Outer shell of a below-knee prosthesis. It carries a 100 kg wearer and must be airtight, because a pump draws 0.5 bar of vacuum inside.

Each limb arrives as a scan with the brim's line marked. This one leans 5 degrees outward. A thin lining, 1.5 mm thick and bonded in later, lies between shell and limb.

At the bottom sits an aluminium plate, with its lower face as datum: 72 mm in diameter, 16 mm high, top edge bevelled by 3 mm. It has two grooves, 3 mm wide and 0.8 mm deep, at 3 and 8.5 mm height, and two blind holes, 6 mm wide and 2 mm deep, 26 mm ahead of and behind the centre. Its M16 stub rises to 26 mm and takes a nut of 34 mm diameter and 4 mm height. The plate is also bonded.

Bending at the neck is 155 N m in walking, double at proof. The knee must bend freely. 200 a year, no two alike.

No two are alike, so any tool would be used once. The shell is printed in PA12 powder straight from the scan. It lies on its side in the printer, so the wearer's weight runs along the layers, and lacquer makes it airtight.

The wall is 3 mm, measured level; where it slopes below the rear brim it is 2.6 mm thick. The neck is about 80 mm across with a waist of 78 mm, over a 72.6 mm bore for the plate: 155 000 / 11 600 = 13 MPa, 27 at proof, against some 45 for the material. The bonded plate helps there.

A 6 mm floor lies between plate and nut, which clamp it. Two pegs fit the plate's holes and take the twist. A groove in the bore faces the plate's lower one, and resin fills all three. Above the nut a well widens by 8 degrees a side, so nut and spanner can get in.

The brim is 185 mm high at the sides and 121 mm behind, with dips to 102 mm for the hamstrings. Its edges are rounded by 1.2 mm.

CAD program (CadQuery, mm):

```python
"""Socket."""

import math
import cadquery as cq

SOCKET_PLATE_D = 72
SOCKET_PLATE_H = 16
PLATE_GAP = 0.3
BOND_GROOVES = (3, 8.5)
BOND_GROOVE_W = 3
BOND_GROOVE_DEEP = 0.8
SOCKET_PLATE_R = SOCKET_PLATE_D / 2
STUB_THREAD = 16
NUT_D = 34
NUT_Z = 22
NUT_TOP = 26
NUT_DRAFT = 8
PEG_D = 6
PEG_H = 2
PEG_R = 26
SOCKET_ROWS = [(6, -35, 37, 35, 2), (13, -35, 41, 35, 2), (19, -33, 47, 35, 2), (27, -29, 57, 38, 2.1), (37, -26, 66, 41, 2.1), (49, -24, 72, 44, 2.15),
               (69, -29, 75, 47.5, 2.2), (95, -37, 79, 52, 2.25), (118, -50, 85, 55, 2.3), (143, -54, 97, 57.5, 2.3), (164, -54, 99, 58.5, 2.3), (192, -54, 104, 59, 2.3)]
ADDUCTION = 5  # the socket leans to the outer side, which brings the wearer's weight over the middle of the sole
SOCKET_BOWL = [(26, 8, 32, 12, 2), (29, -4, 45, 23, 2), (34, -13, 55, 31, 2.1), (41, -18, 63, 37, 2.1)]  # the room's end
SOCKET_WALL = 3
BOND_GAP = 0.2
BRIM = [(0, 121), (9, 118), (17, 109), (26, 102), (33, 110), (38, 125), (43, 147), (47, 162), (54, 173), (66, 181), (86, 185), (112, 181), (140, 169), (160, 164), (180, 164)]
BRIM_X = 24
BRIM_EDGE = 1.2
NECK_BLEND = 4
NECK = [(40.3, 0, 0.8), (40, 6, 6), (38.8, 10.5, 4), (40.2, 14.5, 4), (36, 19, 6), (30, 22)]


def turned(points):
    """A solid turned about Z from a closed outline of (radius, height)."""
    return cq.Workplane("XZ").polyline(points).close().revolve(360, (0, 0), (0, 1))


def neck():
    """The turned neck; each corner of its outline is (radius, height, blend radius)."""
    profile = cq.Workplane("XZ").moveTo(0, 0)
    points = [cq.Vector(*p[:2]) for p in [(0, 0), *NECK]]
    for before, at, after, corner in zip(points, points[1:], points[2:], NECK):
        back, on = (before - at).normalized(), (after - at).normalized()
        reach = corner[2] / math.tan(back.getAngle(on) / 2)
        a, b = at + back * reach, at + on * reach
        profile = profile.lineTo(a.x, a.y).tangentArcPoint((b.x, b.y), relative=False)
    return profile.lineTo(*NECK[-1]).lineTo(0, NECK[-1][1]).close().revolve(360, (0, 0), (0, 1))


def polar(r, angle):
    return r * math.cos(math.radians(angle)), r * math.sin(math.radians(angle))


def signed(value, power):
    return math.copysign(abs(value) ** power, value)


def running_length(points):
    """The length along a chain of points, at each of them."""
    run = [0]
    for a, b in zip(points, points[1:]):
        run.append(run[-1] + math.dist(a, b))
    return run


def oval(top, bottom, y0, y1, n, widest, crest, count=20):
    """A closed smooth section in the plane that stands square to XZ through top and bottom (x, z)."""
    y, half, fine = (y0 + y1) / 2, (y1 - y0) / 2, []
    for k in range(361):
        t = math.radians(k)
        rise = signed(round(math.sin(t), 12), 2 / n)
        f = widest + rise * (1 - widest if rise > 0 else widest)
        fine.append((bottom[0] + (top[0] - bottom[0]) * f,
                     y + (crest - y) * max(rise, 0) ** 2 + half * signed(round(math.cos(t), 12), 2 / n),
                     bottom[1] + (top[1] - bottom[1]) * f))
    points = []
    for quarter in range(4):
        part = fine[quarter * 90:quarter * 90 + 91]
        run = running_length(part)
        for k in range(count // 4):
            s = run[-1] * k / (count // 4)
            i = sum(length <= s for length in run) - 1
            a, b = cq.Vector(part[i]), cq.Vector(part[i + 1])
            points.append(a + (b - a) * ((s - run[i]) / (run[i + 1] - run[i])))
    points += points[:2]
    up = cq.Vector(top[0] - bottom[0], 0, top[1] - bottom[1]).normalized()
    ways = {k: way * ((points[k + 1] - points[(k - 1) % count]).Length / 2)
            for k, way in ((0, up), (count // 2, up * -1), (3 * count // 4, cq.Vector(0, 1, 0)), (count, up))}
    return cq.Wire.assembleEdges([
        cq.Edge.makeSpline(points[a:b + 1], tangents=[ways[a], ways[b]], parameters=[float(k) for k in range(b - a + 1)], scale=False)
        for a, b in zip(ways, list(ways)[1:])
    ])


def even(rows, count):
    """Rows at even steps, on curves that pass through the given ones and never overshoot them."""
    steps = [max(math.dist(a[0:2], b[0:2]), math.dist(a[2:4], b[2:4]), abs(a[4] - b[4]), abs(a[5] - b[5])) for a, b in zip(rows, rows[1:])]
    rates = [[(v - u) / h for u, v in zip(a, b)] for a, b, h in zip(rows, rows[1:], steps)]
    slopes = [rates[0], *([2 * p * q / (p + q) if p * q > 0 else 0 for p, q in zip(a, b)] for a, b in zip(rates, rates[1:])), rates[-1]]
    out = []
    for i in range(count):
        s, k = i * sum(steps) / (count - 1), 0
        while k < len(steps) - 1 and s > steps[k]:
            s, k = s - steps[k], k + 1
        t, h = s / steps[k], steps[k]
        out.append([(1 + 2 * t) * (1 - t) ** 2 * a + t * (1 - t) ** 2 * h * p + t * t * (3 - 2 * t) * b + t * t * (t - 1) * h * q
                    for a, b, p, q in zip(rows[k], rows[k + 1], slopes[k], slopes[k + 1])])
    return out


def socket_y(z):
    """The socket's middle at a height."""
    return -max(z - SOCKET_PLATE_H, 0) * math.tan(math.radians(ADDUCTION))


def socket_loft(rows):
    """The smooth solid through rows of (height, rear, front, half width, power)."""
    rows = even([(rear, z, front, z, socket_y(z) - half, socket_y(z) + half, n, 0.53, socket_y(z)) for z, rear, front, half, n in rows], 30)
    for _ in range(2):
        rows = rows[:5] + [[(u + 2 * v + w) / 4 for u, v, w in zip(*rows[k - 1:k + 2])] for k in range(5, len(rows) - 1)] + rows[-1:]
    return cq.Workplane(obj=cq.Solid.makeLoft([oval(r[0:2], r[2:4], *r[4:]) for r in rows]))


def nut_well(r, z):
    """The well over the nut, from the height z up; a boss of the lining fills it."""
    top = SOCKET_ROWS[5][0]
    return turned([(0, z), (r, z), (r, NUT_TOP + 1), (r + (top - NUT_TOP - 1) * math.tan(math.radians(NUT_DRAFT)), top), (0, top)])


def above_brim():
    """What is trimmed off the socket: the cut stands square to the wall all round."""
    line = BRIM + [(360 - angle, z) for angle, z in BRIM[-2:0:-1]]
    run = running_length(line + [(360, line[0][1])])
    inner, outer = (
        cq.Edge.makeSpline([cq.Vector(BRIM_X - polar(r, angle)[0], socket_y(z) + polar(r, angle)[1], z) for angle, z in line], periodic=True, parameters=run)
        for r in (25, 110)
    )
    return cq.Workplane(obj=cq.Solid.extrudeLinear(cq.Face.makeRuledSurface(inner, outer), cq.Vector(0, 0, 120)))


LIMB_ROWS = SOCKET_BOWL + [(z, rear + SOCKET_WALL, front - SOCKET_WALL, half - SOCKET_WALL, n) for z, rear, front, half, n in SOCKET_ROWS[5:]]

r, hole, key = SOCKET_PLATE_R + PLATE_GAP, STUB_THREAD / 2 + PLATE_GAP, BOND_GROOVES[0]

# the seam where the socket grows out of the neck is blended
socket = (
    socket_loft(SOCKET_ROWS)
    .union(neck())
    .faces("%BSPLINE")
    .edges()
    .filter(lambda e: e.BoundingBox().zmax < SOCKET_ROWS[5][0])
    .fillet(NECK_BLEND)
)
socket = socket.cut(above_brim()).cut(socket_loft(LIMB_ROWS))

# room for the plate, the stub and the nut
socket = socket.cut(turned([
    (0, 0), (r, 0), (r, key), (r + BOND_GROOVE_DEEP, key + BOND_GROOVE_W / 2), (r, key + BOND_GROOVE_W), (r, SOCKET_PLATE_H - 3), (r - 3, SOCKET_PLATE_H),
    (hole + 1, SOCKET_PLATE_H), (hole, SOCKET_PLATE_H + 1), (hole, NUT_Z), (0, NUT_Z),
]))
socket = socket.cut(nut_well(NUT_D / 2 + PLATE_GAP, NUT_Z))

pegs = (
    cq.Workplane("XY", origin=(0, 0, SOCKET_PLATE_H))
    .pushPoints([(-PEG_R, 0), (PEG_R, 0)])
    .circle(PEG_D / 2 - BOND_GAP)
    .extrude(-(PEG_H - BOND_GAP))
)
socket = socket.union(pegs)

# the brim
result = socket.faces(">Z").edges().fillet(BRIM_EDGE)
```
